Connects a battery module to the one above it, carrying up to 450 A for ten minutes. From the lower M8 bolt, the upper one is 180 mm higher and 50 mm to one side: to the right in one column of modules, to the left in the other. Both contact faces lie in one plane, but the shelves under the modules may be 1.5 mm out in height. Each terminal sits in an insulating cover with a mouth 33 mm wide; the lower cover ends 44 mm above its bolt, and the upper one begins 20 mm below its own. The stretch between the covers stays exposed to a fitter's hand at up to 540 V. Fourteen go into each of 3000 cabinets, which makes 42,000 a year.

A flat copper bar of 30 × 5 mm carries 450 A at 3.0 A/mm². Its centre line is 195 mm long, so it loses only about 5 W: 450² × 1.75e-5 × 195 / 150.

From each bolt the bar runs upright for 52 mm, which takes it out through the cover's mouth with 1.5 mm to each side. A slanted middle makes up the 50 mm offset. Because the bar is flat, it can be turned back to front, and one part serves both columns.

One end has a 9 mm hole. The other has an upright slot of 12 × 9 mm, in which the bolt can move 2 mm up or down, more than the shelves' scatter.

At 42,000 a year a die that pierces and blanks in one stroke pays. The bar is then tinned for its contacts and coated with epoxy between the pads, where the covers leave it bare.

CAD program (OpenSCAD, mm):

```openscad
// Series link.

$fn = 96;

CLEAR = 9;  // clearance holes, M8
SHELF_PITCH = 180;
MINUS_X = 30;
PLUS_X = 80;
BAR_W = 30;
BAR_T = 5;
BAR_END = 15;
LINK_STRAIGHT = 52;
LINK_SLOT = 12;  // the slot takes up the scatter of the shelves
eps = 0.01;

// centre line, x and z, from the first bolt to the last
path = [
    [0, 0],
    [0, LINK_STRAIGHT],
    [PLUS_X - MINUS_X, SHELF_PITCH - LINK_STRAIGHT],
    [PLUS_X - MINUS_X, SHELF_PITCH]
];
line = [path[0] - [0, BAR_END], path[1], path[2], path[3] + [0, BAR_END]];

function unit(v) = v / norm(v);
function reversed(v) = [for (i = [len(v) - 1 : -1 : 0]) v[i]];

// The line at a distance to the left of a path, with a radius for its left and for its right turns.
// Each corner is [u, v, radius].
function beside(path, distance, left_r, right_r, end_r) = [
    for (i = [0 : len(path) - 1])
        let (
            j = max(i, 1),
            k = min(i, len(path) - 2),
            a = unit(path[j] - path[j - 1]),
            b = unit(path[k + 1] - path[k]),
            s = a + b,
            q = path[i] + [-s.y, s.x] * distance / (1 + a * b),
            turn = cross(a, b)
        )
        [q.x, q.y, abs(turn) < 1e-6 ? end_r : turn > 0 ? left_r : right_r]
];

// The arc that rounds corner b between its neighbours a and c.
function arc(a, b, c, r) =
    let (
        p = unit(a - b),
        q = unit(c - b),
        half = acos(p * q) / 2,
        centre = b + unit(p + q) * r / sin(half),
        from = b + p * r / tan(half) - centre,
        start = atan2(from.y, from.x),
        sweep = (180 - 2 * half) * sign(cross(q, p)),
        steps = ceil($fn * abs(sweep) / 360)
    )
    [for (i = [0 : steps])
        centre + r * [cos(start + sweep * i / steps), sin(start + sweep * i / steps)]];

// A closed outline; a corner is [u, v, its own radius].
module outline(corners) {
    n = len(corners);
    uv = [for (c = corners) [c[0], c[1]]];
    polygon([
        for (i = [0 : n - 1])
            each arc(uv[(i + n - 1) % n], uv[i], uv[(i + 1) % n], corners[i][2])
    ]);
}

module slot(length, width) {
    hull()
        for (side = [-1, 1])
            translate([0, side * (length - width) / 2])
                circle(d = width);
}

rotate([90, 0, 0])
    difference() {
        linear_extrude(BAR_T)
            outline(concat(
                beside(line, -BAR_W / 2, 15, 5, 3),
                reversed(beside(line, BAR_W / 2, 5, 15, 3))
            ));
        translate([0, 0, -eps])
            linear_extrude(BAR_T + 2 * eps) {
                slot(LINK_SLOT, CLEAR);
                translate(path[3])
                    circle(d = CLEAR);
            }
    }
```
